An earthed switch shaft moves a live 15 kV blade through this link, which must insulate one from the other. Its pins are 10 mm in diameter and 431.5 mm apart. At each end it works between two plates with a 10 mm gap. It pushes with up to 0.7 kN as the contacts part, and is pulled with about 2 kN as the blade is stopped. With the switch closed, the 30 mm shaft lies beside the link: its axis is 131 mm along from the shaft-end pin and 32 mm off the line between the pins. When the end buffer gives, that 32 mm shrinks to 21. The space is sheltered from rain but unheated. Six go into each unit, 1800 a year.

Insulation and strength together point to a glass-epoxy laminate. I mill the link from 9.5 mm G10 sheet, which leaves 0.5 mm in the 10 mm gaps, and ream both eyes to 10 mm.

It is 26 mm wide. Beside an eye that leaves 16 x 9.5 = 152 mm², so a 2 kN pull gives 13 MPa. In compression, with a modulus near 20 GPa and free ends, it would buckle at about 2 kN, nearly three times the push.

A straight edge would lie 13 mm from the centre line, but the shaft's surface comes within 21 - 15 = 6 mm of it. So I cut a shallow hollow, 9 mm deep with a 50 mm radius, opposite the shaft. About 2 mm then remains at the worst moment. The hollow leaves 17 mm of width.

The part in CadQuery (millimetres):

```python
"""Pushrod, drawn from its shaft-end pin along x. A hollow in its -y edge, which is the upper one in the switch, clears the shaft while the buffer gives."""

from math import atan2, cos, degrees, dist, radians, sin
import cadquery as cq

LARGE_PIN = 10
POST_H = 165
SHAFT_Y = 330
SHAFT_Z = 665
FRAME_Y = 260
TERMINAL_Y = FRAME_Y - POST_H
BLADE_Y = TERMINAL_Y - 60
BLADE_Z = 460
PUSHROD_W = 26
PUSHROD_T = 9.5
BLADE_PIN = 140
ARM_R = 135
ARM_AT = -7.5


def polar(radius, angle, centre=(0, 0)):
    return centre[0] + radius * cos(radians(angle)), centre[1] + radius * sin(radians(angle))


def bearing(start, end):
    return degrees(atan2(end[1] - start[1], end[0] - start[0]))


SHAFT = (SHAFT_Y, SHAFT_Z)
ARM_PIN, ROD_PIN = polar(ARM_R, ARM_AT, SHAFT), (BLADE_Y, BLADE_Z + BLADE_PIN)

hollow, hollow_r = 9, 50
length = dist(ARM_PIN, ROD_PIN)
ends, (shaft, _) = ((0, 0), (length, 0)), polar(ARM_R, bearing(ROD_PIN, ARM_PIN) - ARM_AT)

hollow_tool = (
    cq.Workplane("XY")
    .center(shaft, hollow - hollow_r - PUSHROD_W / 2)
    .circle(hollow_r)
    .extrude(PUSHROD_T, both=True)
)
pin_holes = cq.Workplane("XY").pushPoints(ends).circle(LARGE_PIN / 2).extrude(PUSHROD_T, both=True)

result = (
    cq.Workplane("XY")
    .center(length / 2, 0)
    .slot2D(length + PUSHROD_W, PUSHROD_W)
    .extrude(PUSHROD_T / 2, both=True)
    .cut(hollow_tool)
    .cut(pin_holes)
)
```
